- One of two rods, 45.3 mm apart, that keep an air cylinder's tool plate from turning. Allowed turn: 0.2 degrees in all, with 0.5 N m either way.
- Measure from the end in the plate (z = 0). Its seat there is 6 H8, 4 mm deep, and an M4 screw comes through the plate and reaches 6.5 mm past z = 0.
- The rod slides in a bronze bush, 6 mm bore and 10 mm long. The bush begins at z = 10 with the plate in and at z = 30 with it out.
- Beyond the bush come 4 mm of a 7 mm hole, then a 9 mm channel, blocked at z = 49 when the plate is in.
- The far end can be reached through a 5 mm hole, to stop the rod spinning while its screw is turned.
- Make 10,000 a year.

Play decides how far the plate can turn. Ground to 5.96 mm, the rod has 0.04 mm in its bush, and 0.04 / 22.6 mm is 0.10 degrees. It is 303 stainless, sawn from ground bar, turned and finish-ground.

The torque loads each rod with 0.5 / 0.0453 = 11 N over 26 mm of free length. At the weakest section, around the M4 thread, that is 11 x 26 / 16.6 = 17 MPa. The rod bends by about 0.005 mm, which adds little to the turn.

It is 47 mm long. With the plate out it still fills the whole bush and 7 mm beyond; with the plate in it stops 2 mm before the channel's end.

The plate end has 7 mm of full M4 thread, just past the screw's tip. The far end has a 0.5 mm chamfer to find the bush and a slot, 0.8 mm wide and 1.2 mm deep, for a blade that fits through the 5 mm hole.

CAD program (CadQuery, mm):

```python
"""Guide rod. z = 0 is the end in the tool plate, here called the yoke."""

import math
import cadquery as cq

STROKE = 20
GUIDE_NOMINAL = 6
YOKE_GAP = 6  # between yoke and bush, with the plate in
RUNNING_PLAY = 0.04  # comes off the rod's diameter
LEAD_IN = 0.5
M4 = (4, 0.7, 3.3)
DRILL_POINT = 140  # degrees
THREAD_MOUTH = 0.1  # chamfer in the rods' thin ends
TAP_ROOM = 3  # pitches of drilled hole beyond a blind thread
TAP_LEAD = 3  # pitches at a tap's tip that cut no full thread
GUIDE_SEAT_DEPTH = 4  # 6 H8: the seats locate the guide rods and take their side load
GUIDE_D = GUIDE_NOMINAL - RUNNING_PLAY
GUIDE_INSIDE = 17  # left in the body at full stroke
GUIDE_LENGTH = GUIDE_SEAT_DEPTH + YOKE_GAP + STROKE + GUIDE_INSIDE
GUIDE_THREAD = 7  # of full thread, past the guide screw's tip
GUIDE_TAPPED = GUIDE_THREAD + TAP_LEAD * M4[1]
GUIDE_SEAT_EDGE = 0.15
GUIDE_SLOT_WIDTH, GUIDE_SLOT_DEPTH = 0.8, 1.2  # a 0.8 x 4 blade holds the rod by its free end, for service through the 5 mm hole


def tan(degrees):
    return math.tan(math.radians(degrees))


def point_length(d):
    """How far a drill's point runs beyond the full diameter."""
    return d / 2 / tan(DRILL_POINT / 2)


def drilled_depth(thread, depth):
    return depth + TAP_ROOM * thread[1]


def blind_thread(thread, depth):
    major, _, drill = thread
    bottom = drilled_depth(thread, depth)
    return (
        cq.Workplane("XZ")
        .polyline([
            (0, 0),
            (major / 2 + THREAD_MOUTH, 0),
            (major / 2, THREAD_MOUTH),
            (major / 2, depth),
            (drill / 2, depth),
            (drill / 2, bottom),
            (0, bottom + point_length(drill)),
        ])
        .close()
        .revolve(360, (0, 0), (0, 1))
    )


rod = (
    cq.Workplane("XY")
    .circle(GUIDE_D / 2)
    .extrude(GUIDE_LENGTH)
    .faces("<Z").edges().chamfer(GUIDE_SEAT_EDGE)
    .faces(">Z").edges().chamfer(LEAD_IN)
    .cut(blind_thread(M4, GUIDE_TAPPED))
)
slot = (
    cq.Workplane("XY", origin=(0, 0, GUIDE_LENGTH - GUIDE_SLOT_DEPTH))
    .box(GUIDE_SLOT_WIDTH, GUIDE_NOMINAL, GUIDE_SLOT_DEPTH, centered=(True, True, False))
)

result = rod.cut(slot)
```
